The moving part of a voice coil actuator (300 a year) carries two windings and pushes a load plate with up to 420 N, using four M5 and four M3 screws alternating on a 21 mm circle. Measured down from its load face at rest, a rubber buffer carries it at 12 mm, with up to 2.1 kN in a drop; a fixed core starts at 20 mm, 34.5 mm across, and is 35.5 mm from 30.5 mm down; the magnets round it have a 55 mm bore from 20.5 mm and 53 mm from 30.5 mm; and the floor is at 178 mm, with 8 mm of overtravel. The windings, six layers of 1.062 mm wire and 66 mm long, start at 22.25 and 101.25 mm, run in opposite senses from one unbroken wire, and end in two 2 mm leads at the side; a guide holds the part within 0.3 mm of the axis, the coil reaches 120 °C, and trapped air must escape.

Between core and magnets there are 8.75 mm a side. I give 0.5 mm to each running gap and 1 mm to the sleeve, and leave the rest to copper and insulation. Aluminium 6061-T6 keeps it light and leads heat to the load plate. The sleeve sees 3.6 MPa at 420 N; a dropped load bears on the buffer through the 12 mm floor.

The seats are turned while the bar is solid. The cup is then drilled undersize and bored to 36.5 mm, so the thin sleeve only carries light cuts; its last 9 mm stay at 35.5 mm. Hard anodising follows.

A 2 mm slit along the sleeve cuts its eddy currents. An 8 mm gate through the rib lets the wire cross and hook back, which reverses its sense. Both ends rise through 2 mm passages into a slot 13 mm deep, where the leads are joined and potted. A 10 mm centre bore and two 4 mm side holes let air out. The length, 169.5 mm, clears the floor by 0.5 mm at full overtravel.

CAD program (FreeCAD, mm):

```python
"""Coil holder; z = 0 at its open end, the load face up at z = 169.5."""

import math
import FreeCAD as App
import Part
from FreeCAD import Vector

EDGE = 0.3  # edge break
LEAD_IN = 0.5  # chamfer on bores and spigots
POINT = 140  # drill point angle
PITCH = {2.5: 0.45, 3: 0.5, 4: 0.7, 5: 0.8, 6: 1.0, 10: 1.5}  # ISO metric coarse threads
TAP_RUN = 3  # pitches that a blind hole is drilled past its thread
MOUTH = 0.1  # a tapped hole's countersink, beyond the thread
RUNNING_GAP = 0.5  # a side, inside and outside the coil
TUBE_L = 155
MAGNET_BORE = 53
PLATE_T = 15
WELL_Z = 12
CORE_D, CORE_L = 35.5, 158
NOSE_D = 34.5
POCKET_DEPTH = 12
BUFFER_T = 20
HOLDER_D = 54
HOLDER_PROUD = 20  # above the rim, fully in
COIL_D = MAGNET_BORE - 2 * RUNNING_GAP  # flange and rib
FLANGE_L, SEAT_L, RIB_L, HEAD_L = 2, 66.5, 12.5, 22  # from the open end
HOLDER_L = FLANGE_L + 2 * SEAT_L + RIB_L + HEAD_L
SLEEVE_WALL = 1
CUP_BORE = CORE_D + 2 * RUNNING_GAP
CUP_END_D, CUP_END_L = NOSE_D + 2 * RUNNING_GAP, 9  # inside the head the cup stays as drilled; the sleeve is bored
SEAT_D = CUP_BORE + 2 * SLEEVE_WALL
SEAT_FEET = (FLANGE_L, FLANGE_L + SEAT_L + RIB_L)
CENTRE_BORE = 10
LOAD_HOLES, LOAD_PCD = 4, 21
LOAD_THREADS = ((5, 8, 0), (3, 6, 45))  # ISO M5 and M3 in turn: thread, depth, angle of the first
SLOT_R, SLOT_W, SLOT_SPAN = 22.75, 6.5, 90  # span between its end centres
SLOT_DEPTH = 13
VENT_D, VENT_DROP, VENTS_AT = 4, 15.5, (246, 294)  # drop: under the face
VENT_DEPTH = (HOLDER_D - CUP_END_D + VENT_D) / 2
LEAD_HOLE, LEAD_DROP, RED_AT, BLACK_AT = 2, 10, 45, -35  # each lead fills its hole, and so keeps the resin in
SLIT_W, SLIT_SHORT = 2, 3  # cuts the sleeve's eddy currents, and has its end centres so far from flange and head; no wire lies in it
GATE_W, GATE_CORNER, GATE_FLOOR = 8, 2, 19.4  # the wire crosses the rib along this gate's walls; its floor from the axis
PASSAGE_D, START_PASSAGE, FINISH_PASSAGE = 2, (20.6, -42), (24.9, 35)  # radius, angle: from the upper winding's end into the slot
# RIM_Z to HOLDER_Z are heights above the actuator's underside, fully in
RIM_Z = PLATE_T + TUBE_L
BUFFER_Z = WELL_Z + CORE_L - POCKET_DEPTH
FACE_Z = RIM_Z + HOLDER_PROUD
HOLDER_Z = FACE_Z - HOLDER_L
CUP_DEPTH = BUFFER_Z + BUFFER_T - HOLDER_Z  # the cup's floor rests on the buffer
GATE_AT = SEAT_FEET[1] - RIB_L / 2  # its middle, on the holder
SLIT_ENDS = (FLANGE_L + SLIT_SHORT, HOLDER_L - HEAD_L - SLIT_SHORT)  # centres, on the holder


def polar(radius, angle, z=0):
    return Vector(radius * math.cos(math.radians(angle)), radius * math.sin(math.radians(angle)), z)


def point_length(d):
    return d / 2 / math.tan(math.radians(POINT / 2))


def drill_depth(m, depth):
    return depth + TAP_RUN * PITCH[m]


def turned(points):
    """A solid of revolution about z, from its (radius, z) outline."""
    outline = [Vector(r, 0, z) for r, z in points]
    face = Part.Face(Part.makePolygon(outline + outline[:1]))
    return face.revolve(Vector(0, 0, 0), Vector(0, 0, 1), 360)


def tapped(m, depth):
    """A blind tapped hole with its countersink and tap drill, from z = 0 down."""
    d, drill = m - PITCH[m], drill_depth(m, depth)
    return turned([
        (0, 0), (m / 2 + MOUTH, 0), (m / 2, -MOUTH), (m / 2, -depth),
        (d / 2, -depth), (d / 2, -drill), (0, -drill - point_length(d)),
    ])


def ring_of(pcd, count, z, start=0):
    """Places on a bolt circle."""
    return [polar(pcd / 2, start + 360 * k / count, z) for k in range(count)]


def gate_room():
    """The gate through the rib, with round corners for the wire to turn on."""
    width, height = GATE_W + 3 * GATE_CORNER, RIB_L + 2 * GATE_CORNER
    room = Part.makeBox(COIL_D / 2, width, height, Vector(GATE_FLOOR, -width / 2, GATE_AT - height / 2))
    for y in (-GATE_W, GATE_W):
        side = Part.makeBox(COIL_D / 2, GATE_W, RIB_L, Vector(GATE_FLOOR, y - GATE_W / 2, GATE_AT - RIB_L / 2))
        room = room.cut(side.makeFillet(GATE_CORNER, [e for e in side.Edges if e.BoundBox.XLength > 1]))
    return room


def slot_outline(z):
    inner, outer, end = SLOT_R - SLOT_W / 2, SLOT_R + SLOT_W / 2, SLOT_SPAN / 2
    first_tip = polar(SLOT_R, -end, z) + polar(SLOT_W / 2, -end - 90)
    last_tip = polar(SLOT_R, end, z) + polar(SLOT_W / 2, end + 90)
    return Part.Face(Part.Wire([
        Part.Arc(polar(outer, -end, z), polar(outer, 0, z), polar(outer, end, z)).toShape(),
        Part.Arc(polar(outer, end, z), last_tip, polar(inner, end, z)).toShape(),
        Part.Arc(polar(inner, end, z), polar(inner, 0, z), polar(inner, -end, z)).toShape(),
        Part.Arc(polar(inner, -end, z), first_tip, polar(outer, -end, z)).toShape(),
    ]))


def slit_outline(x):
    r, (low, high) = SLIT_W / 2, SLIT_ENDS
    return Part.Face(Part.Wire([
        Part.LineSegment(Vector(x, r, low), Vector(x, r, high)).toShape(),
        Part.Arc(Vector(x, r, high), Vector(x, 0, high + r), Vector(x, -r, high)).toShape(),
        Part.LineSegment(Vector(x, -r, high), Vector(x, -r, low)).toShape(),
        Part.Arc(Vector(x, -r, low), Vector(x, 0, low - r), Vector(x, r, low)).toShape(),
    ]))


floor, shoulder = HOLDER_L - SLOT_DEPTH, HOLDER_L - HEAD_L
holder = turned([
    # Flange, seats, rib and head
    (COIL_D / 2 - LEAD_IN, 0),
    (COIL_D / 2, LEAD_IN),
    (COIL_D / 2, SEAT_FEET[0]),
    (SEAT_D / 2, SEAT_FEET[0]),
    (SEAT_D / 2, SEAT_FEET[0] + SEAT_L),
    (COIL_D / 2, SEAT_FEET[0] + SEAT_L),
    (COIL_D / 2, SEAT_FEET[1]),
    (SEAT_D / 2, SEAT_FEET[1]),
    (SEAT_D / 2, shoulder),
    (HOLDER_D / 2 - LEAD_IN, shoulder),
    (HOLDER_D / 2, shoulder + LEAD_IN),
    (HOLDER_D / 2, HOLDER_L - EDGE),
    (HOLDER_D / 2 - EDGE, HOLDER_L),
    # Cup and centre bore
    (CENTRE_BORE / 2 + EDGE, HOLDER_L),
    (CENTRE_BORE / 2, HOLDER_L - EDGE),
    (CENTRE_BORE / 2, CUP_DEPTH),
    (CUP_END_D / 2, CUP_DEPTH),
    (CUP_END_D / 2, CUP_DEPTH - CUP_END_L),
    (CUP_BORE / 2, CUP_DEPTH - CUP_END_L),
    (CUP_BORE / 2, LEAD_IN),
    (CUP_BORE / 2 + LEAD_IN, 0),
])
for m, depth, start in LOAD_THREADS:
    for place in ring_of(LOAD_PCD, LOAD_HOLES, HOLDER_L, start):
        holder = holder.cut(tapped(m, depth).translated(place))

# Terminal slot, and a passage for each tail; both lie outside the cup's wall
holder = holder.cut(slot_outline(floor).extrude(Vector(0, 0, SLOT_DEPTH)))
for place in (START_PASSAGE, FINISH_PASSAGE):
    holder = holder.cut(Part.makeCylinder(PASSAGE_D / 2, floor - shoulder, polar(*place, shoulder)))

# Gate through the rib, and the slit along the sleeve
holder = holder.cut(gate_room())
holder = holder.cut(slit_outline(CUP_BORE / 2 - SLIT_W / 2).extrude(Vector(HOLDER_D / 2, 0, 0)))

# Vents into the cup, lead holes into the slot
for angle in VENTS_AT:
    inner_end = polar(HOLDER_D / 2 - VENT_DEPTH, angle, HOLDER_L - VENT_DROP)
    holder = holder.cut(Part.makeCylinder(VENT_D / 2, VENT_DEPTH + EDGE, inner_end, polar(1, angle)))
for angle in (RED_AT, BLACK_AT):
    outward = polar(1, angle)
    inner_end = polar(SLOT_R, angle, HOLDER_L - LEAD_DROP)
    holder = holder.cut(Part.makeCylinder(LEAD_HOLE / 2, HOLDER_D / 2 - SLOT_R + EDGE, inner_end, outward))
    # The countersink runs on past the side
    mouth = polar(HOLDER_D / 2 - EDGE, angle, HOLDER_L - LEAD_DROP)
    holder = holder.cut(Part.makeCone(LEAD_HOLE / 2, LEAD_HOLE / 2 + 2 * EDGE, 2 * EDGE, mouth, outward))

result = holder
Part.show(result)
```
